- Lift-off upper cover of a benchtop vacuum oven's cabinet. A technician removes it to reach the heaters.
- Datum: bench, front face and centreline. The front sheet is 1.5 mm thick and 450 mm wide; its top edge is at 532 mm height, with corners of 2 mm radius. The fixed lower sides end at 240 mm height; the cabinet is 540 mm deep.
- Flanges inside the cover, 447.4 mm wide overall, have pilot holes for 4.2 mm sheet screws on both sides. They lie 12.5 and 529 mm back, at 270 and 500 mm height.
- A strip behind each lower side has one more pilot hole, 270 mm back and 249 mm high. The cover is earthed here.
- A 14 mm gauge pipe rises on the centreline, 48 mm back, through a grommet made for an 18 mm hole.
- Insulation inside reaches 221 mm either side of centre and 526 mm height.
- Indoor use; 400 a year.

The cover must lift straight up and close the cabinet above 240 mm. One U does both, laser cut from 1 mm DC01 sheet, folded twice and coated. It carries only itself, so thin sheet is enough.

- The legs are 292 mm high and meet the lower sides at 240 mm. The outer bend radius of 2 mm continues the front sheet's corners.
- Inside it is 448 mm wide, which leaves 0.3 mm a side over the flanges for the coating. The front edge also stops 0.3 mm behind the front sheet.
- Ten 5.5 mm holes take 4.2 mm screws. The 0.65 mm of room round each screw absorbs errors in the folded legs, and an 8 mm head still covers the hole.
- At the two middle holes, toothed washers under the heads bite through the paint and earth the cover.
- The 18 mm hole for the grommet is the only opening in the roof. With gauge and tee unscrewed, the cover passes over the pipe.

CAD program (OpenSCAD, mm):

```openscad
// Cabinet top, drawn upside down: z = 0 is the roof's outer face, 532 mm above the bench, and z runs down.
// y runs back from the front face, and x = 0 is the centreline.

$fn = 96;

CLEAR_M5 = 5.5;
WIDTH = 450;
HEIGHT = 517;
FOOT = 15;
DEPTH = 540;
SKIN = 1;
PANEL = 1.5;
FIT = 0.3;  // round each panel that goes into the coated cabinet
SPLIT_Z = 240;  // above this the cabinet lifts off, for heaters, phial and cut-out
TOP_H = FOOT + HEIGHT - SPLIT_Z;
RECESS_DEPTH = 18;
SURROUND_T = 2;
SLAB_Y = RECESS_DEPTH + SURROUND_T;
SEAM = 11;
BACK_SCREWS = [for (z = [50, 210, 270, 500]) [DEPTH - SEAM, z]];
LIP_SCREWS = [for (i = [2, 3]) [PANEL + SEAM, BACK_SCREWS[i][1]]];
TOP_SCREWS = concat([for (i = [2, 3]) BACK_SCREWS[i]], LIP_SCREWS);
LEDGE_L = 500;
LAP_SCREW = [SLAB_Y + LEDGE_L / 2, SPLIT_Z + 9];
RISER_Y = 48;
GROMMET_HOLE = 18;
eps = 0.1;

module rounded_rectangle(w, h, r) {
    offset(r = r)
        square([w - 2 * r, h - 2 * r], center = true);
}

// Section of a sheet with two legs bent up at the inner radius r, one thickness if not given.
module channel(w, h, t, r = undef) {
    ri = is_undef(r) ? t : r;
    intersection() {
        translate([0, h])
            difference() {
                rounded_rectangle(w, 2 * h, ri + t);
                rounded_rectangle(w - 2 * t, 2 * (h - t), ri);
            }
        translate([-w / 2, 0])
            square([w, h]);
    }
}

difference() {
    translate([0, DEPTH, 0])
        rotate([90, 0, 0])
            linear_extrude(height = DEPTH - PANEL - FIT)
                channel(WIDTH, TOP_H, SKIN);

    translate([0, RISER_Y, -eps])
        cylinder(d = GROMMET_HOLE, h = SKIN + 2 * eps);

    for (s = concat(TOP_SCREWS, [LAP_SCREW]))
        translate([0, s[0], FOOT + HEIGHT - s[1]])
            rotate([0, 90, 0])
                cylinder(d = CLEAR_M5, h = WIDTH + 2 * eps, center = true);
}
```
